- Job: carry the peg on which a toy truck pulls its trailer.
- Datum: the chassis' rear end, on its underside, at the centre line. The floor is 35 mm below.
- Chassis underside: 40 mm wide, free for 33 mm forward of the datum, where the rear axle begins. Two 6 mm dowels stand down 12 mm, at 9 and 21 mm forward.
- Peg: a beech dowel, 8 x 30 mm, upright, 27 mm behind the datum. Its upper 15 mm must stand free.
- Trailer drawbar: 10 mm thick, with a nose of 12 mm radius round a 10 mm eye. It lies level with the chassis' underside and swivels.
- Pull: 90 N to the rear, at worst at the peg's tip.
- Dry indoor use; 5,000 a year.

A flat tongue under the chassis puts its top exactly where the drawbar has to lie. It is beech, 70 x 30 x 15 mm, sawn from strip with the grain along the pull. Of its length, 32 mm is glued under the chassis, ending 1 mm short of the axle, and 38 mm stands out behind.

The peg's hole is 8.1 mm and goes right through, so the peg is glued over the full 15 mm. Behind the hole 7 mm of wood remains. A pull at the peg's tip also tilts the peg, so the upper 8 mm of the hole takes about 90 x 28 / 10 = 250 N. On two faces of 7 x 8 mm that is about 2 MPa in shear, which beech bears along the grain.

Two 6 mm dowel holes, 12 mm deep, leave 3 mm of wood below them and keep the tongue in line while the glue sets.

The rear corners are cut off by 10 mm, and the edges have 1 mm chamfers, since this is the part that meets ankles and furniture first when the truck rolls back.

The model, in OpenSCAD:

```openscad
/*
Hitch. x runs forward, z up.

The origin is under the middle of its rear end, 38 mm behind the datum and 15 mm below it.
HITCH_REAR, HITCH_DOWELS_X and PEG_X count from the back of the cab, 120 mm forward of the datum.
*/

$fn = 96;

EDGE = 1;  // chamfer on edges that a hand meets
GLUE = 0.1;  // play of a glued round seat: off a turned shank, or on the hole for a bought plain dowel
STOUT_D = 6;
STOUT_DEPTH = 12;
HITCH_REAR = -158;
HITCH_W = 30;
HITCH_T = 15;
HITCH_CORNER = 10;
HITCH_L = 70;
HITCH_DOWELS_X = [-111, -99];
PEG_X = -147;
PEG_D = 8;
eps = 0.01;

module outline() {
    polygon([
        [HITCH_CORNER, -HITCH_W / 2],
        [HITCH_L, -HITCH_W / 2],
        [HITCH_L, HITCH_W / 2],
        [HITCH_CORNER, HITCH_W / 2],
        [0, HITCH_W / 2 - HITCH_CORNER],
        [0, HITCH_CORNER - HITCH_W / 2]
    ]);
}

module body() {
    hull() {
        translate([0, 0, EDGE])
            linear_extrude(HITCH_T - 2 * EDGE)
                outline();
        linear_extrude(HITCH_T)
            offset(delta = -EDGE)
                outline();
    }
}

module hitch() {
    difference() {
        body();

        translate([PEG_X - HITCH_REAR, 0, -eps])
            cylinder(d = PEG_D + GLUE, h = HITCH_T + 2 * eps);

        // Blind holes are drawn without the drill's point
        for (x = HITCH_DOWELS_X)
            translate([x - HITCH_REAR, 0, HITCH_T - STOUT_DEPTH])
                cylinder(d = STOUT_D, h = STOUT_DEPTH + eps);
    }
}

hitch();
```
